The top of a solar aircraft's left outer wing panel, 2336 by 900 mm, needs a covering that holds the ribs upright and carries four 64 g solar laminates. With x from the panel's middle toward the tip and y from the leading edge, a nose sheet ends at y = 34. Bolt wells of 8 mm bore open at x = -1157 and ±18, y = 125 and 305. The laminates' 6 mm contacts go through at x = ±295 and ±865, y = 282. An aileron fills a bay 726.4 mm long centred on x = 700; a wall ends at y = 728, and the aileron's hinge lies at y = 749. Two such panels are built yearly.

I keep this covering whole beneath the laminates. Cutting windows there would save about 27 g, but the ribs' thin upper edges would lose the sheet that keeps them upright, and the laminates would have to span the bays alone.

It is polyester film 0.023 mm thick, laser-cut in one piece and formed warm round the front. It starts at y = 12 mm, so it laps the nose sheet by 22 mm in y, which is 27 mm along the curve, and it runs to the rear edge. The sheet weighs about 64 g.

At the aileron I cut a notch 726.4 mm long from y = 746 mm back. That leaves an 18 mm lip behind the wall, which covers most of the gap ahead of the hinge. The film is too thin to stand alone there: a suction of 3 Pa, my estimate for slow flight, would lift its bare edge some 7 mm, and it would flutter. So I bond a strip of 0.1 mm polyester sheet, 726 by 31 mm, on top of the film from y = 716 to 746 mm, and have the film glued to the wall's upper edge. The same suction then bends the lip by less than 0.1 mm. The strip adds 3 g, which brings the covering to about 67 g. The bolt wells get 8.5 mm holes and the contacts 8 mm.

CAD program (FreeCAD, mm):

```python
"""Left upper film."""

import math
import FreeCAD as App
import Part
from FreeCAD import Vector

FILM = 0.023  # polyester covering
FLAT = 1  # straight between two arcs of a section
PANEL = 2350  # pitch of the panels, nacelles and pylons
JOINT_GAP = 14  # between two panels, under the band
HALF = (PANEL - JOINT_GAP) / 2
CHORD, WING_TILT = 900, 2  # the flat underside slopes by the tilt; the chord line stands at 4 degrees
WING_FLAT = 783
WING_ARCS = [(600, 4), (400, 5), (100, 10), (93, 9), (14, 103), (121, 9), (121, 9), (121, 10), *[(470, 2.5)] * 2, (440, 3, 11), (240, 2), *[(470, 2.5)] * 4, (1500, 2, 33), (450, 1), (1700, 2.5, 4), (1800, 0.5), *[(1800, 3)] * 3]  # radius, angle and flat: a Clark Y section
HARNESS_Y = 282
FILM_UPPER = 12  # where the film begins
BOLT_Y = (125, 305)
BOLT_X = 18
WELL_D = 8
MODULE_X = (295, 865)
LEAD_D = 6  # junction button under a laminate
AILERON_X, AILERON_L = 700, 722  # the middle, from the middle of its panel
COVE_LIP = 746
LIP_STRIP_Y, LIP_STRIP_L, LIP_STRIP_T = 716, 726, 0.1  # polyester strip on top of the film, which stiffens its lip ahead of the aileron
END_PLAY = 0.2
BUSH_FLANGE = 1


class Aerofoil:
    """A section of flats and arcs that runs clockwise: from the lower trailing edge, round the nose, to the upper one. Places on it are girths."""

    def __init__(self, start, heading, first, arcs):
        self.runs, self.length, point, way = [], 0, start, math.radians(heading)
        runs = [run for radius, angle, *flat in arcs for run in ((radius * math.radians(angle), radius), (sum(flat) or FLAT, 0))]
        for length, radius in [(first, 0), *runs[:-1], (None, 0)]:
            length = length or (start.y - point.y) / math.cos(way)  # the last flat ends over the start
            self.runs.append((self.length, length, radius, point, way))
            self.length += length
            point, way = self.state(self.length)
        self.nose = self.solve(lambda s: -math.cos(self.state(s)[1]), 0, self.length)

    @staticmethod
    def solve(f, plus, minus):
        for _ in range(44):
            middle = (plus + minus) / 2
            plus, minus = (middle, minus) if f(middle) > 0 else (plus, middle)
        return plus

    def state(self, girth):
        begin, _, radius, point, way = next((r for r in reversed(self.runs) if r[0] <= girth), self.runs[0])
        if not radius:
            return point + Vector(0, math.cos(way), math.sin(way)) * (girth - begin), way
        turned = way - (girth - begin) / radius
        return point + Vector(0, math.sin(way) - math.sin(turned), math.cos(turned) - math.cos(way)) * radius, turned

    def at(self, girth, out=0.0):
        point, way = self.state(girth)
        return point + Vector(0, -math.sin(way), math.cos(way)) * out

    def upper(self, y):
        return self.solve(lambda s: self.at(s).y - y, self.length, self.nose)

    def between(self, a, b):
        """The flats and arcs from girth a to girth b, as (from, to, radius)."""
        return [(max(a, s), min(b, s + length), radius) for s, length, radius, _, _ in self.runs if min(b, s + length) - max(a, s) > 1e-6]

    def edges(self, a, b, out):
        edges = []
        for p, q, radius in self.between(a, b):
            if radius:
                curve = Part.Arc(self.at(p, out), self.at((p + q) / 2, out), self.at(q, out))
            else:
                curve = Part.LineSegment(self.at(p, out), self.at(q, out))
            edges.append(curve.toShape())
        return edges

    def strip(self, a, b, inner, thickness):
        """A sheet that lies on the section from girth a to girth b."""
        outer = inner + thickness
        start, end = [Part.LineSegment(self.at(s, inner), self.at(s, outer)).toShape() for s in (a, b)]
        return Part.Face(Part.Wire(self.edges(a, b, inner) + [end] + self.edges(a, b, outer)[::-1] + [start]))


TILT = math.radians(WING_TILT)
TILTED = Vector(0, CHORD * math.cos(TILT), -CHORD * math.sin(TILT))
WING = Aerofoil(TILTED, 180 - WING_TILT, WING_FLAT, WING_ARCS)
AILERON_BAY = AILERON_L / 2 + END_PLAY + 2 * BUSH_FLANGE


def skin(foil, girths, inner, thickness, span, holes=(), slots=()):
    """A sheet bent to a section from one girth to another, and as long as span. Holes are (x, girth, diameter), slots (x, width, from girth, to girth)."""
    part = foil.strip(*girths, inner, thickness).extrude(Vector(span, 0, 0))
    part = part.translated(Vector(-span / 2, 0, 0))
    for x, girth, d in holes:
        normal = foil.at(girth, 1) - foil.at(girth)
        part = part.cut(Part.makeCylinder(d / 2, 1, foil.at(girth, -0.5) + Vector(x, 0, 0), normal))
    for x, width, a, b in slots:
        slot = foil.strip(a, b, -0.5, 1).extrude(Vector(width, 0, 0))
        part = part.cut(slot.translated(Vector(x - width / 2, 0, 0)))
    return part


def post_x(side):
    """Bolt lines of a panel whose tip lies to that side (0: an inner panel)."""
    return [-BOLT_X, BOLT_X, *(end * (PANEL / 2 - BOLT_X) for end in (-1, 1) if end != side)]


def upper_film(side):
    """Whole from edge to edge, so that it holds every rib's cap; the laminates are bonded onto it all over."""
    wells = [(x, WING.upper(y), WELL_D + 0.5) for x in post_x(side) for y in BOLT_Y]
    buttons = [(way * x, WING.upper(HARNESS_Y), LEAD_D + 2) for x in MODULE_X for way in (-1, 1)]
    bay = [(side * AILERON_X, 2 * AILERON_BAY, WING.upper(COVE_LIP), WING.length)] if side else []
    return skin(WING, (WING.upper(FILM_UPPER), WING.length), 0, FILM, 2 * HALF, wells + buttons, bay)


lip_strip = skin(WING, (WING.upper(LIP_STRIP_Y), WING.upper(COVE_LIP)), FILM, LIP_STRIP_T, LIP_STRIP_L)
result = upper_film(1).fuse(lip_strip.translated(Vector(AILERON_X, 0, 0))).removeSplitter()
Part.show(result)
```
